Two small motors lie side by side across a toy robot, and this piece holds them under its deck. Datum: midway between the motors' axes, x across the robot, y up, z along it.

The cans are 20 mm across with flats 15 apart, and 25 long. Their axes run along x at z = ±10, with a flat toward you at z = ±2.5. The motor at +z has its front at x = 17.4, the other at x = -17.4. A steel strap 6 wide goes over each can at x = 9.5 and -9.5; its legs are 20 apart inside, and M2 screws pass through you at y = ±13.

Your top edge meets the deck at y = 16.4. Tapping screws of 3 mm come down at (x, z) = (2.8, 3.7) and (-2.8, -3.7). During assembly each motor is pushed backward by its nose. Stalled torque is 2.5 mN m. We need 20,000 a year.

Both motors can share one upright wall, so this is a 2 mm ABS plate, 26 mm wide, with the same features on each face, turned half round. It parts in its middle plane; one slide forms the two screw holes.

Each can rests on two cradle ribs, 1.4 mm thick. They bring the flat to its 2.5 mm and rise 2 mm beside the can with 0.1 mm of play, which stops it from turning or shifting up and down. The ribs are 19.4 mm wide, so the strap's legs pass outside them. Behind each motor a third rib reaches 2.5 mm over its end and takes the push of assembly.

Four holes of 2.3 mm take the M2 screws. A foot on each face, 6.2 mm deep, is cored 2.4 mm for the deck's screw. It ends above the can and beside the strap.

The model, in build123d:

```python
"""Centre plate. x across the robot, y up from the motors' axes, z along it. Each face has a foot, and two cradles and an end stop for a motor."""

from build123d import *

AXLE_Z = 17.5
MOTOR_X, MOTOR_UP = -10, 9.9
MOTOR_Z = AXLE_Z + MOTOR_UP
PILOT_PLAY, LEAD_IN = 0.1, 0.3  # play of what a pocket or pilot locates, and the chamfer at its mouth
DRAFT = 1
PILOT_D = 2.4
DECK_Z = 43
RIB = 1.2
CHANNEL = 0.8
CENTRE_WIDE, CENTRE_THICK, CENTRE_DOWN, CENTRE_FOOT, CENTRE_FOOT_LONG = 26, 2, 15.5, (3.7, 2.8), 6.2
MOTOR_D = 20
MOTOR_FLATS = 15
MOTOR_LONG = 25
MOTOR_FACE = 17.4
MOTOR_STOP = 2.5  # how far a rib of the centre plate reaches behind a motor
CRADLE_THICK, CRADLE_WIDE, CRADLE_HIGH = 1.4, 19.4, 2  # two ribs that take the motor's can
STRAP_OUT = 9.5
STRAP_HOLE = 13
STRAP_HOLE_D = 2.3
UP = (Align.CENTER, Align.CENTER, Align.MIN)


def four(x, y):
    return [(x, y), (-x, y), (-x, -y), (x, -y)]


def pilot(d, long, lead=LEAD_IN):
    """A cored hole with a lead-in, from its mouth at z = 0."""
    with BuildPart() as tool:
        Cylinder(d / 2, long, align=UP)
        Cone(d / 2 + lead, d / 2, lead, align=UP)
    return tool.part


def motor_section(z, play=0.0):
    with BuildSketch(Plane.XY.offset(z)) as s:
        Circle((MOTOR_D + play) / 2)
        Rectangle(MOTOR_FLATS, MOTOR_D, mode=Mode.INTERSECT)
    return s.sketch


top = DECK_Z + CHANNEL - MOTOR_Z
pad = -MOTOR_X - MOTOR_FLATS / 2
with BuildPart() as p:
    with BuildSketch() as s:
        with Locations((0, -CENTRE_DOWN)):
            Rectangle(CENTRE_WIDE, CENTRE_DOWN + top, align=(Align.CENTER, Align.MIN))
        fillet(s.vertices().group_by(Axis.Y)[0], 2)
        with Locations(*four(STRAP_OUT, STRAP_HOLE)):
            Circle(STRAP_HOLE_D / 2, mode=Mode.SUBTRACT)
    extrude(amount=CENTRE_THICK / 2, both=True)
    for way in (-1, 1):
        with BuildSketch():
            with Locations((way * (STRAP_OUT + 2), 0), (way * 2, 0)):
                Rectangle(CRADLE_THICK, CRADLE_WIDE)
        extrude(amount=way * (pad + CRADLE_HIGH), taper=DRAFT)
        with BuildSketch(Plane.YZ):
            with Locations((0, -way * MOTOR_X)):
                add(motor_section(0, PILOT_PLAY), rotation=90)
        extrude(amount=way * MOTOR_FACE, mode=Mode.SUBTRACT)
        with BuildSketch():
            with Locations((way * (MOTOR_FACE - MOTOR_LONG - RIB / 2 - 0.05), 0)):
                Rectangle(RIB, 9)
        extrude(amount=way * (pad + MOTOR_STOP), taper=DRAFT)
        z, x = way * CENTRE_FOOT[0], way * CENTRE_FOOT[1]
        with BuildSketch(Plane.XZ.offset(-top)):
            with Locations((x, z)):
                Circle(2.8)
            Polygon((x - 3.1, 0), (x + 3.1, 0), (x + 2.75, z), (x - 2.75, z), align=None)
        extrude(amount=CENTRE_FOOT_LONG)
        with BuildSketch(Plane.YZ):
            under = top - CENTRE_FOOT_LONG
            Polygon((under, way * CENTRE_THICK / 2), (under + 0.2, way * 7), (under, way * 7), align=None)
        extrude(amount=CENTRE_WIDE, both=True, mode=Mode.SUBTRACT)
        with Locations(Plane.XZ.offset(-top)):
            with Locations((x, z)):
                add(pilot(PILOT_D, CENTRE_FOOT_LONG), mode=Mode.SUBTRACT)

result = p.part
```
